- Closes the connector box at the rear of a robot's base and carries everything that plugs in there. 800 a year.
- Datum: plate centre; u to the left and v down, seen from outside; mm.
- Base: flat face 292 × 134 round an opening of 260 × 106; M5 threads at u ±46 and ±137, v ±60.
- Main socket at (78, 0): body 34 × 76, four M4 screws at ±16, ±51.5 from its centre.
- User socket at (−2, −22): body Ø18, four M3 screws at ±13, ±13.
- Battery and circuit board at (−62, 0), 68 × 78 together, drawn out through the plate on a lid with M4 screws at ±31, ±47.5.
- M10 bulkhead unions at (−114, −4), (−114, 26) and (32, 8); M5 earth screw at (22, 40).
- Plugs are pushed in by hand. Dust and coolant mist, IP54.

Everything here lies in one plane, so a flat laser-cut plate does the job with no tooling. I choose S235, 4 mm thick. That gives an M4 screw 5.7 turns of thread and an M5 five, so the sockets and the lid need no nuts or inserts.

The plate is 288 × 132 mm, which covers the opening and stays on the base's face. Eight 5.5 mm holes take its screws.

Three windows pass the bodies: 35 × 82 for the main socket, 20 × 20 with rounded corners for the user socket, and 70 × 82 for the battery and board. The last leaves 1 mm at each side and 2 mm above and below, so that the battery comes out without disturbing the sockets. The three unions pass plain 11 mm holes. The threads are drilled and tapped in a jig after cutting, and the plate is painted. The threads are masked for this, and so is a 12 mm circle round the earth screw on the inner face, because the earth lead's ring terminal must bear on bare steel.

The model, in build123d:

```python
"""Connector plate."""

import math
from collections import namedtuple
from functools import cache
from build123d import *

DRAFT = 1.5  # degrees, on all sand castings
STOCK = 2  # on cast faces that are machined
UP = (Align.CENTER, Align.CENTER, Align.MIN)


def top(z, x=0, y=0):
    """A face that looks up; its own axes are x, y."""
    return Plane((x, y, z), (1, 0, 0), (0, 0, 1))


def front(x, y=0, z=0):
    """A face that looks forward; its own axes are y, z."""
    return Plane((x, y, z), (0, 1, 0), (1, 0, 0))


def rear(x, y=0, z=0):
    """A face that looks back; its own axes are y, -z."""
    return Plane((x, y, z), (0, 1, 0), (-1, 0, 0))


def behind(plane, by=0):
    """The face that looks the other way, so far behind this one; its second axis is reversed."""
    return Plane(plane.origin - plane.z_dir * by, plane.x_dir, -plane.z_dir)


def flipped(spots):
    return [(u, -v) for u, v in spots]


def shifted(spots, by):
    return [(u + by[0], v + by[1]) for u, v in spots]


def polar(d, angles, centre=(0, 0)):
    """Spots on a circle: at the given angles, or so many evenly spaced."""
    angles = [360 * k / angles for k in range(angles)] if isinstance(angles, int) else angles
    return [(centre[0] + d / 2 * math.cos(math.radians(a)), centre[1] + d / 2 * math.sin(math.radians(a))) for a in angles]


def grid(us, vs):
    return [(u, v) for u in us for v in vs]


def corners(*points):
    """An outline from its corners (u, v, radius), anticlockwise: a list of arcs (u, v, radius), hollow ones negative."""
    arcs = []
    for before, (u, v, r), after in zip(points[-1:] + points[:-1], points, points[1:] + points[:1]):
        a, b = (Vector(p[0] - u, p[1] - v).normalized() for p in (before, after))
        centre = Vector(u, v) + (a + b).normalized() * (r / math.sin(math.acos(a.dot(b)) / 2))
        arcs.append((centre.X, centre.Y, math.copysign(r, b.cross(a).Z)))
    return arcs


def oblong(u0, v0, u1, v1, r):
    return corners((u0, v0, r), (u1, v0, r), (u1, v1, r), (u0, v1, r))


def tangents(arcs, inset=0):
    """The straight from each arc of an outline to the next, as its two ends."""
    runs = []
    for (u0, v0, r0), (u1, v1, r1) in zip(arcs, arcs[1:] + arcs[:1]):
        way = math.atan2(v1 - v0, u1 - u0) - math.acos((r0 - r1) / math.hypot(u1 - u0, v1 - v0))
        runs.append([(u + (r - inset) * math.cos(way), v + (r - inset) * math.sin(way)) for u, v, r in ((u0, v0, r0), (u1, v1, r1))])
    return runs


def outline(plane, arcs, inset=0):
    """The sketch of an outline of arcs and their tangents."""
    runs, edges = tangents(arcs, inset), []
    for (start, end), (after, _) in zip(runs, runs[1:] + runs[:1]):
        edges += [Edge.make_line(start, end), Edge.make_tangent_arc(end, Vector(end) - Vector(start), after)]
    return plane * Face(Wire(edges))


def polygon(plane, *points):
    return plane * Face(Wire.make_polygon(points))


def rod(plane, d, length, mode=Mode.ADD, spots=((0, 0),)):
    """Cylinders that stand on a plane; a negative length goes into it."""
    with Locations(plane.offset(min(length, 0))), Locations(*spots):
        return Cylinder(d / 2, abs(length), align=UP, mode=mode)


def spin(profile, plane=Plane.XY, mode=Mode.ADD):
    """A profile of (diameter, height) points, revolved about the plane's normal."""
    section = polygon(Plane(plane.origin, plane.x_dir, -plane.y_dir), *[(d / 2, z) for d, z in profile])
    return revolve(section, Axis(plane.origin, plane.z_dir), mode=mode)


@cache
def drawn(arcs, height, edge, draft):
    with BuildPart() as part:
        extrude(outline(Plane.XY, list(arcs)), height, taper=draft)
        if edge:
            fillet(part.faces().sort_by(Axis.Z)[-1].edges(), edge)
    return part.part


def boss(plane, arcs, height, edge=0, draft=DRAFT, mode=Mode.ADD):
    """An outline raised from a plane with draft, its top edge rounded."""
    return add(plane * drawn(tuple(arcs), height, edge, draft), mode=mode)


def mirrored(arcs):
    """The same outline as seen from behind."""
    return [(u, -v, r) for u, v, r in arcs[::-1]]


PITCH = {3: 0.5, 4: 0.7, 5: 0.8, 6: 1, 8: 1.25, 10: 1.5, 12: 1.75}  # ISO 261 coarse
CLEAR = {3: 3.4, 4: 4.5, 5: 5.5, 6: 6.6, 8: 9, 10: 11, 12: 13.5, 16: 18}  # ISO 273 medium
LEAD_IN, POINT = 0.6, 140  # chamfer at the mouth of a fit; angle of the drills
WIDE_FIT = 0.1
Holes = namedtuple("Holes", "plane spots d depth kind blind head pitch", defaults=("drill", False, None, None))
Seat = namedtuple("Seat", "plane d depth raw fit above", defaults=(0, False, 0))
Groove = namedtuple("Groove", "plane inner outer depth")
Track = namedtuple("Track", "plane arcs width depth")  # a groove along an outline
Pocket = namedtuple("Pocket", "plane arcs depth above r", defaults=(0, 0))  # r: the radius between wall and floor
Facing = namedtuple("Facing", "plane u0 v0 u1 v1 above", defaults=(STOCK + 3,))


def taps(plane, spots, d, depth, blind=True, head=None, pitch=None):
    return Holes(plane, spots, d, depth, "tap", blind, head, pitch or PITCH[d])


def passes(plane, spots, screw, depth, head=None):
    return Holes(plane, spots, CLEAR[screw], depth, "drill", False, head)


def reams(plane, spots, d, depth, blind=True):
    return Holes(plane, spots, d, depth, "ream", blind)


def gauge_hole(plane):
    """One of the two holes of an axis that a pin gauge enters only at its zero."""
    return Holes(plane, [(0, 0)], 4, 6, "gauge", True)


def pilot(holes):
    """Diameter of the drill that goes first, and the depth of its shoulder."""
    if holes.kind == "tap":
        return round(holes.d - holes.pitch + 0.001, 1), holes.depth + 3 * holes.pitch * holes.blind
    if holes.kind in ("ream", "gauge"):
        return round(holes.d - 0.2, 1), holes.depth + holes.blind * (holes.kind == "ream")
    return holes.d, holes.depth


def cut(*features):
    """Cuts machined features into the part that is being built."""
    for f in features:
        if isinstance(f, Holes):
            d, deep = pilot(f)
            mouth = [(0, f.head[1]), f.head, (f.head[0], 0)] if f.head else [(0, 0)]
            foot = [(d, -f.depth)] * (d < f.d and f.blind) + [(d, -deep)] * (deep > f.depth) + [(0, -deep - f.blind * d / 2 / math.tan(math.radians(POINT / 2)))]
            bit = spin(mouth + [(f.d, 0), (f.d, -f.depth)] + foot, mode=Mode.PRIVATE)
            with Locations(f.plane), Locations(*f.spots):
                add(bit, mode=Mode.SUBTRACT)
        elif isinstance(f, Seat):
            mouth = [(0, 0), (f.d + 2 * LEAD_IN, 0), (f.d, -LEAD_IN)] if f.fit else [(0, f.above), (f.d, f.above)]
            spin(mouth + [(f.d, -f.depth), (0, -f.depth)], f.plane, Mode.SUBTRACT)
        elif isinstance(f, Groove):
            spin([(f.inner, 0), (f.outer, 0), (f.outer, -f.depth), (f.inner, -f.depth)], f.plane, Mode.SUBTRACT)
        elif isinstance(f, Track):
            extrude(outline(f.plane, f.arcs, -f.width / 2) - outline(f.plane, f.arcs, f.width / 2), f.depth, dir=-f.plane.z_dir, mode=Mode.SUBTRACT)
        elif isinstance(f, Pocket) and f.r:
            boss(behind(f.plane.offset(f.above)), mirrored(f.arcs), f.depth + f.above, f.r, 0, Mode.SUBTRACT)
        elif isinstance(f, Pocket):
            extrude(outline(f.plane.offset(-f.depth), f.arcs), f.depth + f.above, dir=f.plane.z_dir, mode=Mode.SUBTRACT)
        else:
            extrude(polygon(f.plane, (f.u0, f.v0), (f.u1, f.v0), (f.u1, f.v1), (f.u0, f.v1)), f.above, dir=f.plane.z_dir, mode=Mode.SUBTRACT)


def plate(plane, arcs, thickness, mode=Mode.ADD):
    return extrude(outline(plane, arcs), thickness, dir=plane.z_dir, mode=mode)


def on(plane, spot):
    """The same face, with its origin at a spot."""
    return Plane(plane.from_local_coords(spot), plane.x_dir, plane.z_dir)


Cyclo = namedtuple("Cyclo", "body flange flange_z spots screw dowel carrier carrier_pcd bolt bearing bearing_z pins teeth journal grease")
SIXTEEN = [11.25 + 22.5 * k for k in range(16)]
CYCLO_80 = Cyclo(160, 190, (68, 80), polar(176, SIXTEEN), 8, polar(176, [45]), 146, 88, 12, (128, 146), (54, 92), 34, 60, 22, 90)
DOWEL_D = 4
DOWEL_TIGHT = DOWEL_D - 0.02
DOWEL_IN_IRON = DOWEL_D - 0.01
GEAR_ROOM_Z = 113


def case_side(frame, size, dowel=DOWEL_TIGHT):
    """What the link that carries the reducer's case has."""
    face = behind(frame.offset(size.flange_z[1]))
    return dict(pilot=Seat(face, size.body, GEAR_ROOM_Z - size.flange_z[1], 0, True), dowel=reams(face, flipped(size.dowel), dowel, 7))


FOOT_H = 20
DATUM = 153
ANCHOR_PITCH = 260
DRUM_H = 165
BOX_X = -240
BOX_ROOF_Z = 116
DRIVE_1 = behind(top(182))
PEDESTAL_D = 194
PEDESTAL_Z = DRIVE_1.origin.Z - CYCLO_80.flange_z[1]
WELL_Z = 22
RELIEF_Z = 3
FIXTURE_HOLES = polar(232, 3)
STOP_Z = (140, 150, 172)
STOP_FOOT = oblong(-199, -48, -149, 48, 6)
STOP_SCREW_X = -186
STOP_SCREW_Y = 38
STOP_BLOCK = dict(screws=passes(top(STOP_Z[1]), grid([STOP_SCREW_X], (-STOP_SCREW_Y, STOP_SCREW_Y)), 10, STOP_Z[1] - STOP_Z[0]), pad=taps(top(STOP_Z[2]), [(STOP_SCREW_X, 0)], 5, 10))
BOX_FACE, GREASE_FACE = rear(BOX_X, 0, 73), rear(-PEDESTAL_D / 2, 0, 60)
TRUNK_D = 20
LOOP_R, LOOP_START, CLIP_REACH = 118, 125, 50  # degrees at which a loop leaves its straight; mm from there back to its clip on the base
clip_offset = lambda d: d / 2 + 7.5


def loop_entry(side):
    """The floor where the loop on that side starts; x runs along its straight, and y away from axis 1."""
    angle = side * LOOP_START
    return top(WELL_Z, *polar(2 * LOOP_R, [angle])[0]).rotated((0, 0, angle - 90))


BASE_CLIPS = [on(loop_entry(side), (-side * CLIP_REACH, -clip_offset(TRUNK_D))) for side in (1, -1)]  # in the open well, where a straight driver reaches
SHELF_LEG_W = 30
SHELF_SCREW_Z = 92
SHELF_SCREW_EDGE = 7.5
SHELF_SCREWS = grid([side * (SHELF_LEG_W / 2 - SHELF_SCREW_EDGE) for side in (-1, 1)], [GREASE_FACE.origin.Z - SHELF_SCREW_Z])
PANEL_T, ANCHOR_Z = 4, FOOT_H - 2
BASE = dict(
    sole=Facing(behind(top(0)), -156, -156, 156, 156),
    dowels=reams(behind(top(0)), [(132, 102), (102, -132)], 16, FOOT_H, False), rear_dowel=reams(behind(top(0)), [(-100, -130)], 12, FOOT_H, False),
    rim=Facing(top(DRUM_H), -146, -146, 146, 146), pedestal=Seat(top(PEDESTAL_Z), PEDESTAL_D + 4, 0, 150, above=3), **case_side(DRIVE_1, CYCLO_80, DOWEL_IN_IRON),
    case=taps(top(PEDESTAL_Z), flipped(CYCLO_80.spots), 8, 16),
    anchors=passes(top(ANCHOR_Z), grid(*[(-ANCHOR_PITCH / 2, ANCHOR_PITCH / 2)] * 2), 16, ANCHOR_Z, (32, 3)),
    stop_seat=Pocket(top(STOP_Z[1]), [(u, v, r + WIDE_FIT) for u, v, r in STOP_FOOT], STOP_Z[1] - STOP_Z[0], 1),
    stop=taps(top(STOP_Z[0]), STOP_BLOCK["screws"].spots, 10, STOP_Z[0] - BOX_ROOF_Z, False),
    back=Facing(BOX_FACE, -147, -68, 147, 68, 5), panel=taps(BOX_FACE, grid((-137, -46, 46, 137), (-60, 60)), 5, 10),
    grease_flat=Facing(GREASE_FACE, -22, -45, 22, 10, 3), grease=taps(GREASE_FACE, [(0, 0)], 10, 25, False, pitch=1), earth=taps(GREASE_FACE, [(0, -17)], 5, 9),
    shelf=taps(GREASE_FACE, SHELF_SCREWS, 5, 10), fixture=taps(behind(top(RELIEF_Z)), FIXTURE_HOLES, 8, WELL_Z - RELIEF_Z, False),
    clips=taps(behind(top(RELIEF_Z)), [(clip.origin.X, -clip.origin.Y) for clip in BASE_CLIPS], 5, WELL_Z - RELIEF_Z, False),
    zero=gauge_hole(front(DATUM, -15, 10)))
PANEL = BOX_FACE.offset(PANEL_T)  # its outer face
SOCKET_AT, USER_AT, AIR_SPOTS, EARTH_AT, GREASE_AT = (78, 0), (-2, -22), grid([-114], (-4, 26)), (22, 40), (32, 8)
SOCKET_SPOTS = grid((-16, 16), (-51.5, 51.5))
USER_SPOTS = grid((-13, 13), (-13, 13))
BATTERY_AT = (-62, 0)
BATTERY_WINDOW = (35, 41)
BATTERY_LID_SPOTS = grid((-31, 31), (-47.5, 47.5))
PANEL_TAPS = dict(
    socket=taps(PANEL, shifted(SOCKET_SPOTS, SOCKET_AT), 4, PANEL_T, False), user=taps(PANEL, shifted(USER_SPOTS, USER_AT), 3, PANEL_T, False),
    air=passes(PANEL, AIR_SPOTS, 10, PANEL_T), grease=passes(PANEL, [GREASE_AT], 10, PANEL_T), lid=taps(PANEL, shifted(BATTERY_LID_SPOTS, BATTERY_AT), 4, PANEL_T, False),
    earth=taps(PANEL, [EARTH_AT], 5, PANEL_T, False))


def sheet(arcs, thickness, holes=(), screw=5, tapped=(), windows=()):
    with BuildPart() as piece:
        plate(Plane.XY, arcs, thickness)
        if holes:
            rod(Plane.XY, CLEAR[screw], thickness, Mode.SUBTRACT, holes)
        for window in windows:
            plate(Plane.XY, window, thickness, Mode.SUBTRACT)
        cut(*[f._replace(plane=top(thickness)) for f in tapped])
    return piece.part


def centred(halves, r, at=(0, 0)):
    return oblong(at[0] - halves[0], at[1] - halves[1], at[0] + halves[0], at[1] + halves[1], r)


def square(half, r, at=(0, 0)):
    return centred((half, half), r, at)


windows = [centred((17.5, 41), 3, SOCKET_AT), square(10, 8, USER_AT), centred(BATTERY_WINDOW, 2, BATTERY_AT)]

result = sheet(centred((144, 66), 5), PANEL_T, BASE["panel"].spots, 5, PANEL_TAPS.values(), windows)
```
